The fixed pedestal of a palletizing robot; 300 a year. Heights are from its underside, positions from the waist axis.
- Floor plate: M16 threads on a 290 mm square; two 10 mm dowels, 152 to either side and 104 behind.
- Waist gear: 150 mm round face at height 145, twelve M10 threads on a 120 circle. Turning parts start at 164 and reach 141 out; the turret's rim passes at 222.
- Cable tube, from below: 52 mm spigot, flange at height 125, four M5 on 68.
- Stop pin: 25 mm, upright, 128 in front, top at 208. It is struck sideways with 20 kN at 195.
- Connector box behind: frame 190 x 185 at 182, centred at height 102.5; M5 at ±26 and ±78 across, ±85.5 up. Cables pass into the base.
- Cable clip: M6 at radius 96, height 91, on the left as seen from the front, 22.5° rearward.
- Mastering pin: 6 mm, comes down through the turret's rim at radius 167, on the right as seen from the front, 60° rearward; it enters the box frame's top at height 195.
- Earth wires: M5 screw from below at radius 60, height 125, on the right as seen from the front, 75° rearward.
- Tipping moment: 3.3 kN m.
- Water and old grease must drain.

A drum, a deck, a box frame and several bosses in one stiff body suit a sand casting in ductile iron, milled at its seats. The drum is 314 mm across at its root with a 9 mm wall. 3.3 kN m gives only about 5 MPa in the full ring, so there is ample left where the cable window is cut. Over 290 mm the same moment pulls two bolts with 5.7 kN each.

The deck is 12 thick and thickens to 20 under the gear, whose screws enter from below. Six ribs of 9 mm carry it to the drum. None stands at the front or rear, where the pin's boss and the window are. The stop pin slides into a reamed socket 40 deep in a 50 mm boss, so a bent one can be replaced.

One dowel hole is reamed to 10. The other is 10.3, which takes up the error in their distance. Holes in the deck and two notches under the foot let water out, and a threaded channel drains the gear's old grease.

The part in build123d (millimetres):

```python
"""Base. z counts from the floor plate's underside, 25 below the base's own, so heights here are 25 more than in the brief. The front is -y."""

import math
from functools import cache
from typing import NamedTuple
from build123d import *

DRAFT = 1
LEAD_IN = 0.5
ZERO_PIN = 6  # across each axis two reamed holes line up at its zero, for a mastering pin
PITCH = {3: 0.5, 4: 0.7, 5: 0.8, 6: 1, 8: 1.25, 10: 1.5, 12: 1.75, 16: 2}
CLEAR = {3: 3.4, 4: 4.5, 5: 5.5, 6: 6.6, 8: 9, 10: 11, 16: 18}
DRILL_POINT = 140


def polar(r, angle):
    return r * math.cos(math.radians(angle)), r * math.sin(math.radians(angle))


def ring(d, count, start=0):
    """Spots evenly spaced on a bolt circle."""
    return [polar(d / 2, start + 360 * k / count) for k in range(count)]


def corners(x, y):
    return [(x, y), (-x, y), (-x, -y), (x, -y)]


def up(z, x=0, y=0):
    return Plane((x, y, z), (1, 0, 0), (0, 0, 1))


def down(z, x=0, y=0):
    return Plane((x, y, z), (1, 0, 0), (0, 0, -1))


def right(x, y=0, z=0):
    return Plane((x, y, z), (0, 1, 0), (1, 0, 0))


def back(y, x=0, z=0):
    return Plane((x, y, z), (1, 0, 0), (0, 1, 0))


def outline(plane, points):
    """A closed sketch through (u, v) or (u, v, corner radius)."""
    with BuildSketch(plane) as sketch:
        with BuildLine():
            Polyline(*[p[:2] for p in points], close=True)
        make_face()
        for u, v, r in [p for p in points if len(p) == 3]:
            fillet(sketch.vertices().sort_by_distance((u, v, 0))[0], r)
    return sketch.sketch


def discs(plane, d, spots=((0, 0),)):
    with BuildSketch(plane) as sketch:
        with Locations(*spots):
            Circle(d / 2)
    return sketch.sketch


def panel(plane, width, height, r=0):
    with BuildSketch(plane) as sketch:
        RectangleRounded(width, height, r) if r else Rectangle(width, height)
    return sketch.sketch


def turn(profile, plane=Plane.XY, mode=Mode.ADD):
    """Revolves a half section of (radius, height) about the plane's normal."""
    revolve(outline(Plane(plane.origin, plane.x_dir, -plane.y_dir), profile), Axis(plane.origin, plane.z_dir), mode=mode)


class Holes(NamedTuple):
    """Like holes from one face. With a thread, d is its major diameter and the tap drill goes three pitches further."""
    face: Plane
    spots: list
    d: float
    depth: float
    thread: bool = False
    through: bool = False
    reamed: bool = False
    counterbore: tuple = (0, 0)
    fine: float = 0
    countersink: float = 0

    @property
    def pitch(self):
        return self.fine or PITCH[self.d]

    @property
    def core(self):
        return round(self.d - self.pitch + 0.01, 1) if self.thread else self.d

    @property
    def drilled(self):
        return self.depth + (3 * self.pitch if self.thread and not self.through else 0)

    def places(self, lift=0):
        """Where the screws' heads bear."""
        return [self.face.location * Pos(u, v, lift - self.counterbore[1]) for u, v in self.spots]


def tapped(face, spots, d, depth, **more):
    return Holes(face, spots, d, depth, thread=True, **more)


def clearance(face, spots, screw, depth, **more):
    return Holes(face, spots, CLEAR[screw], depth, through=True, **more)


def reamed(face, spots, d, depth, **more):
    return Holes(face, spots, d, depth, reamed=True, **more)


def drill(*groups):
    for h in groups:
        point = 0 if h.through else h.core / 2 / math.tan(math.radians(DRILL_POINT / 2))
        mouth = [(h.counterbore[0] / 2, 0), (h.counterbore[0] / 2, -h.counterbore[1]), (h.d / 2, -h.counterbore[1])] if h.counterbore[0] else [(h.d / 2, 0)]
        mouth = [(h.countersink / 2, 0), (h.d / 2, (h.d - h.countersink) / 2)] if h.countersink else mouth
        pilot = [(h.core / 2, -h.depth), (h.core / 2, -h.drilled)] if h.drilled > h.depth else []
        with BuildPart(mode=Mode.PRIVATE) as tool:
            turn([(0, 0), *mouth, (h.d / 2, -h.depth), *pilot, (0, -h.drilled - point)])
        add([h.face.location * Pos(u, v) * tool.part for u, v in h.spots], mode=Mode.SUBTRACT)


class Seat(NamedTuple):
    """A machined bore from a face, with a lead-in chamfer."""
    face: Plane
    d: float
    depth: float
    lead: float = LEAD_IN


def bore(*seats):
    for s in seats:
        mouth = [(s.d / 2 + s.lead, 0), (s.d / 2, -s.lead)] if s.lead else [(s.d / 2, 0)]
        turn([(0, 0), *mouth, (s.d / 2, -s.depth), (0, -s.depth)], s.face, Mode.SUBTRACT)


CENTRE = [(0, 0)]


class Reducer(NamedTuple):
    """A two-stage cycloidal reducer. z runs from the carrier's output face toward the motor."""
    od: float
    spigot: float
    flange: tuple
    case_end: float
    length: float
    carrier: float
    case_spots: list
    case_screw: int
    out_spots: list
    out_screw: int
    face_ring: float
    module: float = 0
    journal: float = 0  # the carrier inside the case, if thinner than at its face


class Clip(NamedTuple):
    """A P-clip. Its screw's hole is the origin, its loop lies toward +x, and the leads run along y."""
    d: float
    wall: float
    width: float
    legs: float
    out: float
    screw: int

    def middle(self, along=0, aside=0, lift=0):
        return self.out + aside, along, self.d / 2 + self.wall + lift


WAIST_RV = Reducer(222, 182, (26, 50), 68, 68, 150, ring(204, 8, 22.5), 8, ring(120, 12), 10, 95)
REGISTER = 4
BUNDLE_CLIP = Clip(26, 2.8, 15, 2, 25, 6)
EARTH_SCREW = 5
PLATE_T = 25
FOOT, FOOT_T, FOOT_CORNER, FOOT_SPOTS, FOOT_DOWELS = 336, 20, 20, corners(145, 145), [(152, 104), (-152, 104)]
FOOT_TOP = PLATE_T + FOOT_T
DRUM_R, DRUM_TOP, DRUM_WALL = 157, 244, 9
DECK_Z, DECK_T, DECK_HUB_R, DECK_FACE, CARRIER_Z = 156, 12, 84, 150, 170
RIB_T, RIB_FOOT = 9, 100
DUCT_W, DUCT_Z, DUCT_FACE, DUCT_WALL, DUCT_LAND = 190, (35, 220), 182, 10, 20
WINDOW_W, WINDOW_Z = 130, (60, 146)
DUCT_MID = sum(DUCT_Z) / 2
BOX_SPOTS = [(x, side * ((DUCT_Z[1] - DUCT_Z[0]) / 2 - 7)) for x in (-78, -26, 26, 78) for side in (1, -1)]
STOP_PIN_D = 25
STOP_SOCKET = 40
STOP_BOSS = 50
STOP_FLOOR = 8
STOP_PIN_R, STOP_PIN_MOUTH = 128, 173
WAIST_ZERO = polar(167, 60)
OUTLET_ANGLE, OUTLET_Z, OUTLET_RIB, OUTLET_THREAD = 135, DECK_Z + DECK_T / 2, 22, (12, 1.5)  # old grease leaves the waist reducer from under its carrier
WEEP_X, WEEP_W, WEEP_H, WEEP_FROM = (-40, 40), 12, 5, 130  # notches in the foot let out what drains from the turret and the deck
TUBE_SPIGOT = 52
TUBE_SPOTS = ring(68, 4)
CLIP_POST, CLIP_POST_R, CLIP_POST_ANGLE, CLIP_POST_Z = 24, 96, 157.5, 116  # hangs from the deck between two ribs and carries the clip where the waist's loop of leads begins


def drum_radius(z):
    return DRUM_R - (z - FOOT_TOP) * math.tan(math.radians(DRAFT))


OUTLET = Plane(Rot(0, 0, OUTLET_ANGLE) * right(drum_radius(OUTLET_Z), 0, OUTLET_Z).location)
CLIP_POST_FACE = Plane(Rot(0, 0, CLIP_POST_ANGLE) * down(CLIP_POST_Z, CLIP_POST_R).location)
BASE_SEATS = dict(
    carrier=Seat(up(CARRIER_Z + REGISTER), WAIST_RV.carrier, REGISTER),
    tube=Seat(down(DECK_FACE), TUBE_SPIGOT, CARRIER_Z - DECK_FACE, 1))
BASE_HOLES = dict(
    drains=Holes(up(DECK_Z + DECK_T), ring(250, 4, 20), 9, DECK_T, through=True),  # they also take the fixture's screws
    foot=clearance(up(FOOT_TOP), FOOT_SPOTS, 16, FOOT_T, counterbore=(32, 2)),
    dowel=Holes(down(PLATE_T), [(x, -y) for x, y in FOOT_DOWELS[:1]], 10, FOOT_T, through=True, reamed=True),
    second_dowel=Holes(down(PLATE_T), [(x, -y) for x, y in FOOT_DOWELS[1:]], 10.3, FOOT_T, through=True),  # takes up the error in the dowels' distance
    earth=tapped(down(DECK_FACE), [polar(60, -75)], EARTH_SCREW, 10),
    carrier=clearance(down(DECK_FACE), WAIST_RV.out_spots, WAIST_RV.out_screw, CARRIER_Z - DECK_FACE),
    tube=tapped(down(DECK_FACE), TUBE_SPOTS, 5, 12),
    clip=tapped(CLIP_POST_FACE, CENTRE, BUNDLE_CLIP.screw, 12),
    stop=reamed(up(STOP_PIN_MOUTH, 0, -STOP_PIN_R), CENTRE, STOP_PIN_D, STOP_SOCKET),
    stop_drain=Holes(up(STOP_PIN_MOUTH, 0, -STOP_PIN_R), CENTRE, 10, STOP_SOCKET + STOP_FLOOR, through=True),
    zero=reamed(up(DUCT_Z[1]), [WAIST_ZERO], ZERO_PIN, 12),
    outlet_channel=Holes(OUTLET, CENTRE, 10, drum_radius(OUTLET_Z) - TUBE_SPIGOT / 2 + 1, through=True),
    outlet=tapped(OUTLET, CENTRE, OUTLET_THREAD[0], 12, fine=OUTLET_THREAD[1]),
    box=tapped(back(DUCT_FACE, 0, DUCT_MID), BOX_SPOTS, 5, 11))


@cache
def base_casting():
    inner = lambda z: drum_radius(z) - DRUM_WALL
    deck_top = DECK_Z + DECK_T
    with BuildPart() as base:
        extrude(panel(up(PLATE_T), FOOT, FOOT, FOOT_CORNER), FOOT_T, taper=DRAFT)
        fillet(base.edges().group_by(Axis.Z)[-1], 3)
        turn([(0, FOOT_TOP - 1), (DRUM_R + 7, FOOT_TOP - 1), (DRUM_R + 7, FOOT_TOP), (DRUM_R, FOOT_TOP, 6), (drum_radius(DRUM_TOP), DRUM_TOP, 2), (0, DRUM_TOP)])
        with BuildPart() as duct:  # the frame that takes the connector box
            extrude(panel(back(DUCT_FACE, 0, DUCT_MID), DUCT_W, DUCT_Z[1] - DUCT_Z[0], 5), -70)
            extrude(panel(back(DUCT_FACE, 0, DUCT_MID), DUCT_W - 2 * DUCT_WALL, DUCT_Z[1] - DUCT_Z[0] - 2 * DUCT_LAND, 8), -70, mode=Mode.SUBTRACT)
        turn([(0, PLATE_T), (inner(PLATE_T), PLATE_T), (inner(DECK_Z), DECK_Z, 8), (DECK_HUB_R, DECK_Z), (DECK_HUB_R - 6, DECK_FACE), (0, DECK_FACE)], mode=Mode.SUBTRACT)
        turn([(0, DRUM_TOP), (inner(DRUM_TOP), DRUM_TOP), (inner(DRUM_TOP) - 2, deck_top, 8), (DECK_HUB_R + 4, deck_top), (DECK_HUB_R, CARRIER_Z + REGISTER), (0, CARRIER_Z + REGISTER)], mode=Mode.SUBTRACT)
        extrude(panel(back(DUCT_FACE, 0, sum(WINDOW_Z) / 2), WINDOW_W, WINDOW_Z[1] - WINDOW_Z[0], 12), -70, mode=Mode.SUBTRACT)
        for angle in (0, 45, 135, 180, 225, 315):  # ribs under the deck
            rib = outline(Plane.XZ.rotated((0, 0, angle)), [(DECK_HUB_R - 3, DECK_Z + 1), (DECK_HUB_R - 3, DECK_Z - 2), (inner(RIB_FOOT) + 2, RIB_FOOT), (inner(RIB_FOOT) + 2, DECK_Z + 1)])
            extrude(rib, RIB_T / 2, both=True)
        extrude(panel(OUTLET.offset(-DRUM_WALL / 2), OUTLET_RIB, OUTLET_RIB, 6), DECK_HUB_R - 8 - drum_radius(OUTLET_Z) + DRUM_WALL / 2)
        extrude(discs(down(STOP_PIN_MOUTH, 0, -STOP_PIN_R), STOP_BOSS), STOP_SOCKET + STOP_FLOOR)
        extrude(discs(CLIP_POST_FACE, CLIP_POST), CLIP_POST_Z - DECK_Z - 1)
    return base.part


with BuildPart() as base:
    add(base_casting())
    bore(*BASE_SEATS.values())
    drill(*BASE_HOLES.values())
    for x in WEEP_X:
        extrude(panel(back(WEEP_FROM, x, PLATE_T), WEEP_W, 2 * WEEP_H), FOOT / 2 - WEEP_FROM, mode=Mode.SUBTRACT)

result = base.part
```
